Some model aircraft drive several linkages from one micro servo, or need a pushrod at right angles to the usual arm. This horn serves them.

Requirements:
- pushrod holes in four directions, 90 degrees apart, at radii of 4 and 6 mm, for the Z-bend of 0.8 mm wire;
- push fit on a spline 3.8 mm across and 2.2 mm long, with 20 serrations 0.15 mm deep, held by a 1.5 mm screw in its end;
- stall torque of 0.039 N m, possibly all on one arm;
- clearance over a case that rises to 2.25 mm below the spline's tip;
- one per servo, 300,000 a year.

Twenty serrations divide by four, so all four arms stand alike to the spline, and a quarter turn brings the next arm to the same place. I mould the horn in nylon, tough enough to be pushed on and pulled off.

With short radii the pushrod force is higher: 0.039 N m at 6 mm is 6.5 N. The bending is worst where an arm leaves the hub. There it is about 3.4 wide and 1 thick, and sees about 11 MPa. The arms taper little, from 3.8 to 3, and reach 7.6, which leaves 1.1 beyond the outer hole.

The hub is 5.4 across and 2.8 high, with a socket 0.04 smaller than the spline. The arms sit at its outer end and pass about 2 mm above the case. One face is flat, and the socket opens away from it, so the mould needs no slides.

The part in CadQuery (millimetres):

```python
"""Cross horn, drawn upside down: its flat outer face lies on z = 0, and the socket for the spline opens upward."""

from math import acos, cos, pi, sin
import cadquery as cq

FIT = 0.05  # by which the hub narrows a side toward the socket's mouth, as draft
SPLINE_D = 3.8
SPLINE_TEETH, SPLINE_DEPTH = 20, 0.15
SPLINE_GRIP = 0.04  # by which the socket of a horn is smaller across
HUB_D, HUB_H, ARM_T, HORN_WEB, HORN_SCREW_HOLE = 5.4, 2.8, 1, 0.8, 1.6
HORN_HOLE, HORN_HOLE_PITCH, HORN_HOLE_FIRST = 1, 2, 4  # for the Z-bend of a 0.8 wire pushrod
CROSS_HORN = (4, 7.6, 3.8, 3)


def polar(r, angle):
    return r * cos(angle), r * sin(angle)


def spline_outline(d):
    """The serration of the output and of the horns, which are a push fit on it."""
    outer, inner = d / 2, d / 2 - SPLINE_DEPTH
    corners = [(outer, -0.12), (outer, 0.12), (inner, 0.38), (inner, 0.62)]
    return [polar(r, (k + part) * 2 * pi / SPLINE_TEETH) for k in range(SPLINE_TEETH) for r, part in corners]


def lead_in(z, d, size):
    """The chamfer at the mouth of a hole that runs down from z."""
    return cq.Workplane(obj=cq.Solid.makeCone(d / 2 - size, d / 2 + size, 2 * size, pnt=cq.Vector(0, 0, z - 2 * size)))


arms, reach, root_w, tip_w = CROSS_HORN

tip_x = reach - tip_w / 2
holes = [(x, 0) for x in range(HORN_HOLE_FIRST, int(reach - 1) + 1, HORN_HOLE_PITCH)]
tangent = acos((root_w - tip_w) / 2 / tip_x)
(x0, y0), (x1, y1) = polar(root_w / 2, tangent), polar(tip_w / 2, tangent)
arm = (
    cq.Workplane("XY")
    .moveTo(x0, -y0)
    .lineTo(tip_x + x1, -y1)
    .threePointArc((reach, 0), (tip_x + x1, y1))
    .lineTo(x0, y0)
    .close()
    .pushPoints(holes)
    .circle(HORN_HOLE / 2)
    .extrude(ARM_T)
)

part = (
    cq.Workplane("XZ")
    .polyline([(0, 0), (HUB_D / 2, 0), (HUB_D / 2 - FIT, HUB_H), (0, HUB_H)])
    .close()
    .revolve(360, (0, 0, 0), (0, 1, 0))
)
for k in range(arms):
    part = part.union(arm.rotate((0, 0, 0), (0, 0, 1), k * 360 / arms))

socket = (
    cq.Workplane("XY", origin=(0, 0, HORN_WEB))
    .polyline(spline_outline(SPLINE_D - SPLINE_GRIP))
    .close()
    .extrude(HUB_H)
)
screw_hole = cq.Workplane("XY").circle(HORN_SCREW_HOLE / 2).extrude(HUB_H)

result = part.cut(socket).cut(lead_in(HUB_H, SPLINE_D - SPLINE_DEPTH, size=0.3)).cut(screw_hole)
```
